Two ultrasonic sensors watch the ground behind an outdoor robot while it reverses. They need a holder on the frame's last bulkhead, above a block with switches.

- Datum: the bulkhead's face, at the height of the sensors' upper sides.
- The bulkhead offers two M5 threads, 176 mm apart and 18 mm above datum.
- Each sensor is 26 mm wide, 13 mm high and 40 mm long, and weighs 20 g. The middle of its back is 41 mm out and 26 mm to one side, and it looks 20° outward.
- Each has two M3 threads in its upper side, 16 mm apart, 14 mm ahead of its back.
- The switch block's top is 14 mm below datum.
- The sensors' leads leave at their backs and rise from there into the robot.
- Outdoor use, with shaking from gravel. 400 a year.

With 14 mm over the block and sensors 13 mm high, nothing can go underneath them. They hang from a shelf, with their screws coming down from above.

The load is 40 g, so one bent piece of 2 mm 5052 sheet will do; this alloy takes the 3 mm bend well. It is laser-cut, folded once, tumbled and powder coated.

The upright flange is 27 mm high, which leaves 6 mm above the M5 holes; the screw heads sit clear of the bend. The shelf is 194 mm wide at the bulkhead, 9 mm beyond each screw, and reaches 65 mm out, just past the sensors' threads. Its outer corners carry nothing and are cut away, down to 96 mm at the tip.

A 70 × 26 mm window behind the sensors lets their leads rise straight up. The four 3.4 mm holes are turned with the sensors, so the holes themselves set the 20° aim.

The model, in CadQuery:

```python
"""Sonar shelf. It seats on y = 0, and its underside lies on z = 0."""

import cadquery as cq

BEND_R = 3
FRAME_W = 194
BUMPER_SCREWS = [(side * x, z) for side in (-1, 1) for x, z in ((78, 224), (88, 254))]
SONAR = (26, 13, 40)
SONAR_SCREWS = [(x, SONAR[1] / 2, 14) for x in (-8, 8)]
SHELF_T, SHELF_Z, SHELF_L, SHELF_H, SHELF_TIP, SHELF_WINDOW, SHELF_WINDOW_Y = 2, 236, 65, 27, 96, (70, 26), 24
SHELF_SCREWS, REAR_SONAR_AT, REAR_SONAR_SPLAY = BUMPER_SCREWS[1::2], (26, 41), 20
CLEAR = {3: 3.4, 4: 4.5, 5: 5.5, 6: 6.6, 8: 9}
SIDES = (1, -1)


def rear_sonar(side):
    """Where a sensor hangs under the shelf."""
    plane = cq.Plane((side * REAR_SONAR_AT[0], REAR_SONAR_AT[1], -SONAR[1] / 2), (-1, 0, 0), (0, 1, 0))
    return cq.Location(plane) * cq.Location((0, 0, 0), (0, 1, 0), -side * REAR_SONAR_SPLAY)


shelf = (
    cq.Workplane("YZ")
    .moveTo(0, SHELF_H)
    .lineTo(0, SHELF_T + BEND_R)
    .tangentArcPoint((SHELF_T + BEND_R, 0), relative=False)
    .lineTo(SHELF_L, 0)
    .lineTo(SHELF_L, SHELF_T)
    .lineTo(SHELF_T + BEND_R, SHELF_T)
    .tangentArcPoint((SHELF_T, SHELF_T + BEND_R), relative=False)
    .lineTo(SHELF_T, SHELF_H)
    .close()
    .extrude(FRAME_W / 2, both=True)
)

corner = (
    cq.Workplane("XY")
    .polyline([(FRAME_W / 2, 14), (FRAME_W / 2, SHELF_L), (SHELF_TIP / 2, SHELF_L)])
    .close()
    .extrude(SHELF_T)
)
window = (
    cq.Workplane("XY")
    .center(0, SHELF_WINDOW_Y)
    .rect(*SHELF_WINDOW)
    .extrude(SHELF_T)
    .edges("|Z")
    .fillet(6)
)
shelf = shelf.cut(corner).cut(corner.mirror("YZ")).cut(window)

shelf_holes = (
    cq.Workplane("XZ")
    .pushPoints([(x, z - SHELF_Z) for x, z in SHELF_SCREWS])
    .circle(CLEAR[5] / 2)
    .extrude(-SHELF_T)
)
sonar_holes = (
    cq.Workplane("XY")
    .pushPoints([(rear_sonar(side) * cq.Location(hole)).toTuple()[0] for side in SIDES for hole in SONAR_SCREWS])
    .circle(CLEAR[3] / 2)
    .extrude(SHELF_T)
)

result = shelf.cut(shelf_holes).cut(sonar_holes)
```
